Two antenna leads leave a quadcopter's body through its metal deck, and each needs protection from the edge of its hole.

- The hole is a slot with round ends, 7.6 mm long across the aircraft and 5 mm wide, in a deck 2 mm thick.
- The lead is 1.8 mm in diameter. Under the deck it turns at once toward the aircraft's centre line.
- A video unit lies 2.5 mm below the deck, and the lead has to run through that gap.
- A battery may overhang the hole, 2 mm above the deck.
- Pushed in by hand from above; it must stay in when the lead is tugged.
- Sun, rain and vibration.
- 3,000 a year.

The tight place is underneath. A barb that holds needs some height, and I give it 1.2 mm. That leaves 1.3 mm over the video unit, too little for a 1.8 mm lead. So the barb is parted by a 3 mm gap running across the aircraft, and the lead turns through it. The neck is hollow too, 5.6 x 3 mm inside with 1 mm walls, so the bend can begin within the deck's thickness.

The barb is 0.6 mm larger than the slot all round, with a 0.7 mm chamfer to start it by hand. The head overlaps the slot by more, 1.5 mm at the ends, and is 1.5 mm high to stay below the battery. The oblong neck keeps the gap pointing at the centre line.

EPDM stands sun and rain. The mould parts under the head, and the soft barb strips out of the lower half.

The part in build123d (millimetres):

```python
"""Antenna grommet."""

from build123d import *

TOP_T = 2
GROMMET_NECK = (7.6, 5)
GROMMET_BORE = 3
GROMMET_HEAD, GROMMET_HEAD_H, GROMMET_DISH, GROMMET_DISH_H, GROMMET_EDGE = (10.6, 7.6), 1.5, (7.6, 4.8), 0.5, 0.5
GROMMET_BARB, GROMMET_BARB_H, GROMMET_LEAD_IN = (8.8, 6.2), 1.2, 0.7
GROMMET_THROAT = (5.6, GROMMET_BORE)

with BuildPart() as grommet:
    for size, z, height in ((GROMMET_HEAD, 0, GROMMET_HEAD_H), (GROMMET_NECK, -TOP_T, TOP_T), (GROMMET_BARB, -TOP_T - GROMMET_BARB_H, GROMMET_BARB_H)):
        with BuildSketch(Plane.XY.offset(z)):
            SlotOverall(*size, rotation=90)
        extrude(amount=height)
    fillet(grommet.faces().sort_by(Axis.Z)[-1].edges(), GROMMET_EDGE)
    chamfer(grommet.faces().sort_by(Axis.Z)[0].edges(), GROMMET_LEAD_IN)
    with BuildSketch(Plane.XY.offset(GROMMET_HEAD_H)):
        SlotOverall(*GROMMET_DISH, rotation=90)
    extrude(amount=-GROMMET_DISH_H, mode=Mode.SUBTRACT)
    with BuildSketch():
        SlotOverall(*GROMMET_THROAT, rotation=90)
    extrude(amount=-TOP_T, mode=Mode.SUBTRACT)
    with BuildSketch(Plane.XY.offset(-TOP_T)):
        Rectangle(GROMMET_BORE, GROMMET_HEAD[0])
    extrude(amount=-GROMMET_BARB_H, mode=Mode.SUBTRACT)
    Hole(GROMMET_BORE / 2)

result = grommet.part
```
